Under the leaning body of a pool cleaner, a weight must pull down with about 1.8 N in chlorinated water. Measured from the body's axis and from the weight's middle along it, the weight goes base last into a plastic cover whose inside is a half-oval dome, 42 mm wide, 72 mm long at 19 mm from the axis and closed at 59 mm, with thin ribs that grip whatever is pressed in. Two ribs of the body, 2 mm thick at their middle, 40 mm long and 19 mm to each side of the middle, rise to 35.5 mm from the axis and must hold the weight against knocks of up to 160 N along the body. Under the weight the body itself reaches up to 31.8 mm from the axis, and two hooks for the cover, which bend inward as it clicks on, stand with their inner faces 27.7 mm to each side of the middle; 20,000 a year.

A pull of 1.8 N in water takes about 210 g of zinc. Zinc die-casts to the dome's shape and fits in the room, at 52 mm long, 39 mm wide and 25 mm high. It would corrode in pool water, so it is tumbled, electrocoated and then powder coated.

A solid block would cool unevenly. Four slots from the base leave walls of roughly 4 to 5.5 mm between them and 5 mm over their tops. They taper, so the core draws. Powder hardly reaches the floors of slots 4 mm wide and 20 mm deep, but the electrocoat, about 0.02 mm thick, does; the two coats together are to be 0.1 mm.

Two grooves cross the base, 38 mm apart and 3 mm deep, and take the body's ribs. They are 2.5 mm wide at the floor, which leaves 0.25 mm a side before the coat, and they open toward the base. The ribs bear on the grooves' walls, so knocks along the body stay out of the cover.

The part in FreeCAD (millimetres):

```python
"""Counterweight."""

import math
import FreeCAD as App
import Part
from FreeCAD import Vector

DRAFT = 1
SHUT_OFF = 3.5  # the lean of the grooves' walls, in degrees
POD_Y = 19
POD_HALF_L = 38
POD_DEPTH = 42
POD_W = 46
POD_ROUND = 9
WEIGHT_L, WEIGHT_Y, WEIGHT_INSET = 52, 32.5, 3.2  # 210 g, which weigh 1.8 N in water
WEIGHT_WALL, WEIGHT_SLOTS, WEIGHT_SLOT_W = 5, 4, 3.4
CRADLE_PITCH, CRADLE_T, CRADLE_DEPTH = 38, 2, 3  # two ribs of the body stand in grooves of the weight, and take knocks along the body
CRADLE_PLAY, CRADLE_EDGE = 0.25, 0.4  # a side, of which the coat takes 0.1; the ribs' lead-in and the grooves' corners

X, Y, Z = Vector(1, 0, 0), Vector(0, 1, 0), Vector(0, 0, 1)


def slope(degrees):
    return math.tan(math.radians(degrees))


def wedge(across, v0, half0, v1, half1, at=0.0):
    """A long drafted slab: it is 2 x half0 wide at y = v0 and 2 x half1 at v1, centred on at."""
    along = across.cross(Y)
    outline = [(at + half0, v0), (at + half1, v1), (at - half1, v1), (at - half0, v0)]
    points = [across * u + Y * v - along * 250 for u, v in outline]
    return Part.Face(Part.makePolygon(points + points[:1])).extrude(along * 500)


def rounded_dome(depth, half_l, half_w, slab, radius):
    """Half an ellipse on POD_Y, extruded across the body, cut to the slab and rounded along its sides."""
    ellipse = Part.Ellipse(Vector(-half_w, POD_Y - depth, 0), Vector(-half_w, POD_Y, half_l), Vector(-half_w, POD_Y, 0))
    arc = ellipse.toShape(math.pi / 2, 3 * math.pi / 2)
    base = Part.makeLine(Vector(-half_w, POD_Y, -half_l), Vector(-half_w, POD_Y, half_l))
    dome = Part.Face(Part.Wire([arc, base])).extrude(X * (2 * half_w))
    dome = dome.common(slab).removeSplitter()
    return dome.makeFillet(radius, [e for e in dome.Edges if e.BoundBox.YMax > POD_Y + 1])


def pod(inset):
    """The weight cover's dome, with y out from the body's axis and z along it."""
    half = POD_W / 2 - inset
    slab = wedge(X, POD_Y, half, POD_Y + POD_DEPTH + 1, half - (POD_DEPTH + 1) * slope(DRAFT))
    return rounded_dome(POD_DEPTH - inset, POD_HALF_L - inset, half + 1, slab, POD_ROUND - inset)


def weight_blank(inset):
    """The counterweight's outside: the cover's dome moved in by inset, with a flat base and drafted ends."""
    top, half = POD_Y + POD_DEPTH, WEIGHT_L / 2 + WEIGHT_INSET - inset
    return pod(inset).common(wedge(Z, WEIGHT_Y, half, top, half - (top - WEIGHT_Y) * slope(2)))


def cradle_grooves():
    """Two grooves across the counterweight's base, in which the body's ribs stand."""
    half, floor = CRADLE_T / 2 + CRADLE_PLAY, WEIGHT_Y + CRADLE_DEPTH
    grooves = []
    for side in (-1, 1):
        groove = wedge(Z, WEIGHT_Y, half + CRADLE_DEPTH * slope(SHUT_OFF), floor, half, side * CRADLE_PITCH / 2)
        corners = [e for e in groove.Edges if e.CenterOfMass.y > floor - 0.01 and e.BoundBox.XLength > 1]
        grooves.append(groove.makeFillet(CRADLE_EDGE, corners))
    return grooves


weight = weight_blank(WEIGHT_INSET)

# Slots from the base keep its walls even
deep = POD_DEPTH - WEIGHT_INSET - WEIGHT_WALL
slab = wedge(X, POD_Y, WEIGHT_SLOT_W / 2 + 0.8, POD_Y + deep + 1, WEIGHT_SLOT_W / 2 - 0.3)
slot = rounded_dome(deep, WEIGHT_L / 2 - 0.5, WEIGHT_SLOT_W, slab, 0.8)
for i in range(WEIGHT_SLOTS):
    x = (i - (WEIGHT_SLOTS - 1) / 2) * (WEIGHT_WALL + WEIGHT_SLOT_W)
    weight = weight.cut(slot.translated(Vector(x, 0, 0)))

# Grooves for the body's ribs
for groove in cradle_grooves():
    weight = weight.cut(groove)

result = weight.removeSplitter()
Part.show(result)
```
